On a pool robot's right side the supply cable enters through an arched port. This part lines the port and leads the cable inside. Datum: floor, midway between the axles; x left, y rear, z up, in mm.
- The body's side wall, 2.4 thick with its face near x -135, has an arched opening centred on y -87: about 55 wide at z 108, 50.7 wide at z 156, top at z 198.3.
- The lower shell offers a boss for a 3.5 mm screw at (-84, -94), top at z 123. Its floor is open under the port out from x -94.
- The 10 mm cable leaves to the rear at x -107, z 152, through a rubber grommet for a 14 mm hole in a 1.5 mm panel, at y -65.
- A track runs below, with its top at about z 105.
- A clamp further in takes the 120 N cable pull, but sideways tugs reach this part.
- Chlorinated water, sun; 10,000 a year.

The cable comes from outside and must turn to the rear within about 40 mm, so the part is a blind tunnel: open at the robot's side and underneath, closed by a 2.4 mm wall at x -94, with the cable hole in its rear flank. It is moulded in ASA for the sun, with 3 mm walls. Round the 14 mm hole a seat thins the wall to the 1.5 mm that the grommet grips. The flank leans by 2.7 degrees, so an upright floor at y -63.9 would leave 0.9 mm at the hole's lower edge and 1.6 mm at its upper edge. The seat's floor therefore lies parallel to the flank's inner face, 1.5 mm from it, and the grommet leans with it.

One screw through an inner foot holds it down. That alone would let a sideways tug lever it out, so a 2 mm flange stands 3 mm proud of the arch just behind the body's wall and, after about 0.6 mm of play, bears on it from inside.

The lower edge rises outward from z 109 to about 116 to stay clear of the track. The mouth stands 0.8 mm proud of the body.

CAD program (build123d, mm):

```python
"""Cable arch."""

from math import radians, sqrt, tan
from build123d import *

WALL = 2.4
DRAFT = 0.7
LEAN = tan(radians(DRAFT))
ROOT = WALL / 2  # inside corners
CLEAR = 3.9
DECK_Z = 108
SIDE_X, SIDE_Y, SIDE_R, SIDE_Z = 136, -150, 2000, 120  # the sides are widest at this place and curve in toward the rear
ARCH_Y, ARCH_W, ARCH_TOP, ARCH_IN, ARCH_T, ARCH_CROWN = -87, 54.6, 198, 94, 3, (25, 42)  # its width at the hull's floor; the last: half axes
ARCH_SCREW, ARCH_FOOT, ARCH_FLANGE = (-84, -94), 123, (3.8, 5.8)  # the last: from the arch's mouth
CABLE_HOLE = (-107, 152)
GROMMET_Y, GROMMET_HOLE, GROMMET_PANEL = -65.4, 14, 1.5


def trunk(*levels):
    """A drafted block through rectangles (x0, x1, y0, y1, corner radius, z)."""
    wires = []
    for x0, x1, y0, y1, r, z in levels:
        wire = Wire.make_polygon([(x0, y0, z), (x1, y0, z), (x1, y1, z), (x0, y1, z)])
        wires.append(wire.fillet_2d(r, wire.vertices()) if r else wire)
    return Solid.make_loft(wires, ruled=True)


def drafted(x0, x1, y0, y1, z0, z1, r=0, flare=-1):
    """A block with the given plan at z0, which narrows (flare -1) or widens (1) toward z1 by the draft."""
    g = flare * LEAN * abs(z1 - z0)
    return trunk((x0, x1, y0, y1, r, z0), (x0 - g, x1 + g, y0 - g, y1 + g, r and r + g, z1))


def peg(at, way, length, d, flare=0):
    """A round of diameter d at `at`, which runs along `way` and widens (flare 1) or narrows (-1) by the draft."""
    plane = Plane(at, z_dir=way)
    return Solid.make_cone(d / 2, d / 2 + flare * LEAN * length, length, plane) if flare else Solid.make_cylinder(d / 2, length, plane)


UP = (0, 0, 1)


def side_x(y, z):
    return SIDE_X - SIDE_R + sqrt((SIDE_R - LEAN * (z - SIDE_Z)) ** 2 - (y - SIDE_Y) ** 2)


def arch_face(inset, x):
    """The cable arch seen from the right, on the plane at x; its normal points inward."""
    (a, b), foot = ARCH_CROWN, DECK_Z - 13
    r = a + (ARCH_W / 2 - a) * (ARCH_TOP - b - foot) / (ARCH_TOP - b - DECK_Z) - inset
    with BuildSketch(Plane.YZ.offset(x)) as arch:
        with BuildLine():
            crown = EllipticalCenterArc((ARCH_Y, ARCH_TOP - b), a - inset, b - inset, start_angle=5, arc_size=170)
            Polyline(crown @ 1, (ARCH_Y - r, foot), (ARCH_Y + r, foot), crown @ 0)
        make_face()
    return arch.sketch.face()


def arch(inset, outer, inner):
    """The arch as a solid between two x; it narrows inward."""
    return Solid.make_loft([arch_face(inset, outer).outer_wire(), arch_face(inset + LEAN * (inner - outer), inner).outer_wire()], ruled=True)


def arch_cable_hole():
    """The hole for a rubber grommet, and the seat that thins the wall round it; its floor follows the wall's leaning inner face."""
    (x, z), way = CABLE_HOLE, (0, 1, 0)
    seat = peg((x, GROMMET_Y, z), way, 60, GROMMET_HOLE + 5.5) - arch(ARCH_T - GROMMET_PANEL, -141, -ARCH_IN - WALL)
    return seat + peg((x, GROMMET_Y - 1, z), way, 60, GROMMET_HOLE)


ARCH_SILL = Plane((-ARCH_IN, 0, DECK_Z + 1), z_dir=(0.16, 0, 1))  # its lower edge rises outward, over the track


def arch_screw_hole():
    return peg((*ARCH_SCREW, 60), UP, ARCH_FOOT + WALL + 0.3 - 60, CLEAR)


def arch_mouth():
    """The plane of the arch's outer edge, which stands a little proud of the body's side."""
    a, b, c = (Vector(-side_x(y, z) - 0.8, y, z) for y, z in ((ARCH_Y - ARCH_W / 2, SIDE_Z), (ARCH_Y + ARCH_W / 2, SIDE_Z), (ARCH_Y, ARCH_TOP)))
    return Plane(a, z_dir=(b - a).cross(c - a))


with BuildPart() as tunnel:
    add(arch(0, -140, -ARCH_IN))
    with BuildPart():  # a flange that hands a pull on the cable to the body's side
        add(arch(-3, -140, -120))
        split(bisect_by=arch_mouth().offset(ARCH_FLANGE[0]))
        split(bisect_by=arch_mouth().offset(ARCH_FLANGE[1]), keep=Keep.BOTTOM)
        split(bisect_by=Plane.XY.offset(ARCH_FOOT + 2))
    add(arch(ARCH_T, -141, -ARCH_IN - WALL), mode=Mode.SUBTRACT)
    fillet(tunnel.edges(Select.LAST).group_by(Axis.X)[-1], ROOT)
    split(bisect_by=arch_mouth())
    split(bisect_by=ARCH_SILL)
    foot = Plane.YZ.location * drafted(ARCH_SCREW[1] - 6, ARCH_SCREW[1] + 6, ARCH_FOOT, ARCH_FOOT + WALL + 0.1, -ARCH_IN - 1, ARCH_SCREW[0] + 5)
    add(foot)
    add([arch_screw_hole(), arch_cable_hole()], mode=Mode.SUBTRACT)

result = tunnel.part
```
